Four uprights round a puzzle cube each carry the motor that turns one side face. x runs outward from the cube's vertical axis, z up from the lid.

- Motor: 42.3 square, corners cut 4.5, 38 long; flange at x = 56 facing the cube, axis at z = 98; pilot 22 x 2, M3 threads on a 31 square.
- Slides out 8 mm by hand. Four sprung shoulder screws with M3 ends 7 mm long come up through the lid at x = 56 and 78, y = ±9.
- Guides 3 high and 45.4 apart end at x = 52.7. A stop stands at x = 22.5, its corners filled at 45 degrees by 4.
- Two uprights carry a bridge at z = 117.5: jaws 45.6 apart, tenons 2 x 5 x 3 entering from x = 50 at y = ±20, z = 109.
- The cube sweeps 40 mm about its centre.
- 100 N inward at z = 81; motor jam 0.27 N m.
- Up to 55 °C. Forty a year.

Forty a year with a shaped seat on top means printing, and 55 °C rules out PLA, so it is PETG, printed upright.

The column is 45 wide and hollow, from x = 50 to 95.5, with 2 mm side walls. The 100 N push gives about 1.4 MPa just above the floor. That floor is 11 mm thick, to hold threaded inserts in holes 9 deep.

The motor drops from above into a cradle cut in the rim. Its flange bears on a 6 mm plate with a slot 22.5 wide, open at the top for pilot and shaft. Two ears remain, each with one screw; a jam puts 0.27 / 0.031 = 9 N on each. Lugs at the outer corners keep the motor's rear from moving sideways.

A tongue 1.6 thick runs between the guides to the stop, and two toes reach in to x = 39, which widens the footing against an inward push.

The ears end at z = 117.5, under the bridge, and have mortises with 0.3 of play for its tenons. All four pillars have them, so there is one kind. The plate grows from the wall on a slope and needs no support.

The model, in FreeCAD:

```python
"""Pillar. Stands along +x of the robot's axis, on z = 0."""

import FreeCAD as App
import Part
from FreeCAD import Vector

AXIS_H = 98  # cube's centre above the lid
FLANGE = 56  # motor flanges from the cube's centre
PLAY = 0.2  # a side, between printed faces and what is pushed into them
LIFT_PLAY = 0.3  # a side, round the ears and in their mortises
CHAMFER = 0.5  # lead-ins
M3_CLEAR = 3.4
MOTOR_S = 42.3
MOTOR_L = 38
CAP_CORNER = 4.5
MOTOR_PITCH = 31
SEAT_S = MOTOR_S + 2 * PLAY
PILOT_HOLE = 22.5
FRAME_W = 45  # width of pillars and bridge
PILLAR_IN, PILLAR_OUT = 50, 95.5
RIM_H = 81
PILLAR_R = 1
EAR_TOP = 19.5  # above the motor's axis
GUSSET_L, GUSSET_LOW, GUSSET_HIGH = 8.5, 10, 20
LUG_L, LUG_OUT, LUG_R = 10, 2.5, 5
LUG_LOW, LUG_HIGH = -3, 4.5  # from the rim
TONGUE_H, TONGUE_CORNER = 1.6, 4
TOE_L, TOE_W, TOE_H, TOE_SLOPE = 11, 6, 9, 5
PILLAR_WALL, PILLAR_FLOOR = 2, 11
CORBEL_TOP, CORBEL_H = 74, 6  # carries the motor plate
INSERT_D = 4
INSERT_HOLE = 9
FLANGE_GRIP = FLANGE - PILLAR_IN  # plastic under the head of a motor screw
GUIDE_X = (56, 78)
GUIDE_PITCH = 18
CLIP_Y0 = 19
CLIP_BOTTOM = 8.5
TENON_L, TENON_W, TENON_H = 3, 2, 5
TENON_Y, TENON_Z = CLIP_Y0 + TENON_W / 2, CLIP_BOTTOM + TENON_H / 2
GUIDES = [(x, side * GUIDE_PITCH / 2) for x in GUIDE_X for side in (-1, 1)]


def polygon(points):
    """A flat face through the points."""
    return Part.Face(Part.makePolygon(points + points[:1]))


def side_prism(points, y, width):
    """An (x, z) outline, extruded along +y from y."""
    return polygon([Vector(x, y, z) for x, z in points]).extrude(Vector(0, width, 0))


def octagon(side, corner):
    """A square with its corners cut off, square to the x axis."""
    a, b = side / 2, side / 2 - corner
    outline = [(a, -b), (a, b), (b, a), (-b, a), (-a, b), (-a, -b), (-b, -a), (b, -a)]
    return polygon([Vector(0, y, z) for y, z in outline])


def corner_lug(out, rows):
    """The lugs round the two outer corners of a motor seat; rows of (height, how far they stand out)."""
    sections = []
    x0, y0 = PILLAR_OUT - LUG_L, FRAME_W / 2 - LUG_L
    for z, proud in rows:
        x1, y1 = PILLAR_OUT + proud, FRAME_W / 2 + proud
        r = LUG_R - out + proud
        a, b, c = Vector(x0, y0, z), Vector(x1, y0, z), Vector(x1, y1 - r, z)
        d, e = Vector(x1 - r, y1, z), Vector(x0, y1, z)
        sections.append(Part.Wire([
            Part.makeLine(a, b),
            Part.makeLine(b, c),
            Part.makeCircle(r, Vector(x1 - r, y1 - r, z), Vector(0, 0, 1), 0, 90),
            Part.makeLine(d, e),
            Part.makeLine(e, a),
        ]))
    lug = Part.makeLoft(sections, True, True)
    return [lug, lug.mirror(Vector(0, 0, 0), Vector(0, 1, 0))]


half, toe = FRAME_W / 2, PILLAR_IN - TOE_L
lugs = corner_lug(LUG_OUT, [(RIM_H + LUG_LOW, 0), (RIM_H + LUG_LOW + LUG_OUT, LUG_OUT), (RIM_H + LUG_HIGH, LUG_OUT)])
cradle = octagon(SEAT_S, CAP_CORNER + PLAY / 2)

# column, gussets and motor plate
pillar = side_prism([(PILLAR_IN, 0), (PILLAR_OUT, 0), (PILLAR_OUT, RIM_H), (FLANGE + GUSSET_L, RIM_H), (FLANGE + GUSSET_L, RIM_H + GUSSET_LOW),
                     (FLANGE, RIM_H + GUSSET_HIGH), (FLANGE, AXIS_H + EAR_TOP), (PILLAR_IN, AXIS_H + EAR_TOP)], -half, FRAME_W)
top_edges = [e for e in pillar.Edges if all(v.Z > AXIS_H + EAR_TOP - 0.01 for v in e.Vertexes)]
pillar = pillar.makeChamfer(CHAMFER, top_edges)
outer_edges = [e for e in pillar.Edges if e.CenterOfMass.x > PILLAR_OUT - 0.01 and e.BoundBox.ZLength > 1]
pillar = pillar.makeFillet(PILLAR_R, outer_edges)

# tongue, which slides between the guides and ends at the stop
tongue = polygon([Vector(half, TONGUE_CORNER - half, 0), Vector(half + TONGUE_CORNER, -half, 0), Vector(PILLAR_IN, -half, 0),
                  Vector(PILLAR_IN, half, 0), Vector(half + TONGUE_CORNER, half, 0), Vector(half, half - TONGUE_CORNER, 0)])
tongue = tongue.extrude(Vector(0, 0, TONGUE_H))

# toes
toe_outline = [(toe, 0), (PILLAR_IN, 0), (PILLAR_IN, TOE_H), (toe + TOE_SLOPE, TOE_H), (toe, TOE_H - TOE_SLOPE)]
toes = [side_prism(toe_outline, y, TOE_W) for y in (-half, half - TOE_W)]

pillar = pillar.multiFuse(lugs + [tongue] + toes).removeSplitter()

# NEMA 17 cradle
cradle = cradle.translated(Vector(FLANGE, 0, AXIS_H + PLAY))
pillar = pillar.cut(cradle.extrude(Vector(MOTOR_L + PLAY, 0, 0)))

# hollow, open under the motor
hollow = side_prism([(PILLAR_IN + PILLAR_WALL, PILLAR_FLOOR), (PILLAR_OUT - PILLAR_WALL - 1, PILLAR_FLOOR), (PILLAR_OUT - PILLAR_WALL - 1, AXIS_H), (FLANGE, AXIS_H),
                     (FLANGE, CORBEL_TOP), (PILLAR_IN + PILLAR_WALL, CORBEL_TOP - CORBEL_H)], PILLAR_WALL - half, FRAME_W - 2 * PILLAR_WALL)
pillar = pillar.cut(hollow)

# heat-set inserts
for x, y in GUIDES:
    pillar = pillar.cut(Part.makeCylinder(INSERT_D / 2, INSERT_HOLE, Vector(x, y, 0)))

# slot for the motor's pilot
pillar = pillar.cut(Part.makeCylinder(PILOT_HOLE / 2, FLANGE_GRIP, Vector(PILLAR_IN, 0, AXIS_H), Vector(1, 0, 0)))
pillar = pillar.cut(Part.makeBox(FLANGE_GRIP, PILOT_HOLE, 2 * EAR_TOP, Vector(PILLAR_IN, -PILOT_HOLE / 2, AXIS_H)))

for side in (-1, 1):
    screw = Vector(PILLAR_IN, side * MOTOR_PITCH / 2, AXIS_H + MOTOR_PITCH / 2)
    pillar = pillar.cut(Part.makeCylinder(M3_CLEAR / 2, FLANGE_GRIP, screw, Vector(1, 0, 0)))

# mortises for the bridge's tenons
mortise_w, mortise_h = TENON_W + 2 * LIFT_PLAY, TENON_H + 2 * LIFT_PLAY
for y in (-TENON_Y, TENON_Y):
    corner = Vector(PILLAR_IN, y - mortise_w / 2, AXIS_H + TENON_Z - mortise_h / 2)
    pillar = pillar.cut(Part.makeBox(TENON_L + CHAMFER, mortise_w, mortise_h, corner))

result = pillar.removeSplitter()
Part.show(result)
```
